- Passes a handle's torque from a square shaft to a star wheel: at most 5 Nm in use, 15 Nm if a contact is welded. 20,000 a year.
- Datum: shaft axis and the cover's inner face; forward positive.
- Shaft: 8 mm square, one corner bevelled by 1.8 mm. It slides to suit the door; its rear end lies between -10 and -12 mm. A pin across it comes as near as +4.1 mm.
- Cover: a 15.3 mm bearing hole, 3 mm deep.
- Rotor: a 15.3 mm seat at -14 mm pushes forward with 240 N, which must reach the cover's inner face.
- Star wheel: turns on this part in a 15.3 mm bore. Two opposite notches in its front, with floors at -3.7 mm and from 10.2 mm radius outward, let a 6 mm wide drive swing 34°. At off, seen from the front and counted anticlockwise from the right, the shaft's bevel is at 45° and the drive lies along 153°, at the anticlockwise end of its swing.
- Return spring: coils round this part, down to 15.7 mm inside when wound; its hook pushes on the drive at 9.4 mm radius.

Three plastic parts bear on this hub, while up to 15 Nm passes through an 8 mm socket inside it. At the socket's corners only 7.5 - 5.7 = 1.8 mm of wall is left, so it is made of steel. Pressing and sintering gives the keyed socket and the arms without machining.

- **Hub.** It is 15 mm across and 16.7 mm long, from the rotor's seat to 2.7 mm inside the cover's hole. One diameter serves rotor, star and cover.
- **Arms.** Two arms, 6 x 3.5 mm, reach 15 mm radius. At 15 Nm each pushes with 15 / (2 x 0.0126) = 600 N, which gives about 145 MPa at its root. Their front faces also pass the 240 N thrust to the cover.
- **Socket.** It is 8.1 mm square and parallel right through, so the shaft can slide; with the thickest door 12.7 mm stays engaged. One corner is filled in to match the bevel, so the shaft enters in one position only.

The model, in build123d:

```python
"""Driver. Sits on the shaft; z = 0 is the face of its arms, which bears on the cover."""

from build123d import *

HOUSING_DEPTH = 52
CROSSBAR_Z = 21
CROSSBAR_H = 6.5
CARRIER_TOP = CROSSBAR_Z + CROSSBAR_H
NOSE_H = 0.5
ROTOR_Z = CARRIER_TOP + NOSE_H
ROTOR_H = 11.2
ROTOR_SEAT = 1.2
JOURNAL_D, JOURNAL_H, ARM_W, ARM_R, ARM_T, ARM_AT = 15, 2.7, 6, 15, 3.5, 153
DRIVER_L = HOUSING_DEPTH + JOURNAL_H - (ROTOR_Z + ROTOR_H - ROTOR_SEAT)
SHAFT = 8
SHAFT_KEY = 1.8
SOCKET = SHAFT + 0.1
DOWN = (Align.CENTER, Align.CENTER, Align.MAX)
CUT = Mode.SUBTRACT


def keyed_square(size):
    """Section of the shaft and its sockets: one corner is bevelled, so the handle fits in one position only."""
    half = size / 2
    return [(-half, -half), (half, -half), (half, half - SHAFT_KEY), (half - SHAFT_KEY, half), (-half, half)]


def arms(turn=0, reach=ARM_R):
    Rectangle(2 * reach, ARM_W, rotation=ARM_AT - turn)


with BuildPart() as driver:
    with BuildSketch():
        arms()
    extrude(amount=-ARM_T)
    fillet(driver.edges().filter_by(Axis.Z), 0.5)
    with Locations((0, 0, JOURNAL_H)):
        Cylinder(JOURNAL_D / 2, DRIVER_L, align=DOWN)
    with BuildSketch():
        Polygon(*keyed_square(SOCKET), align=None)
    extrude(amount=DRIVER_L, both=True, mode=CUT)

result = driver.part
```
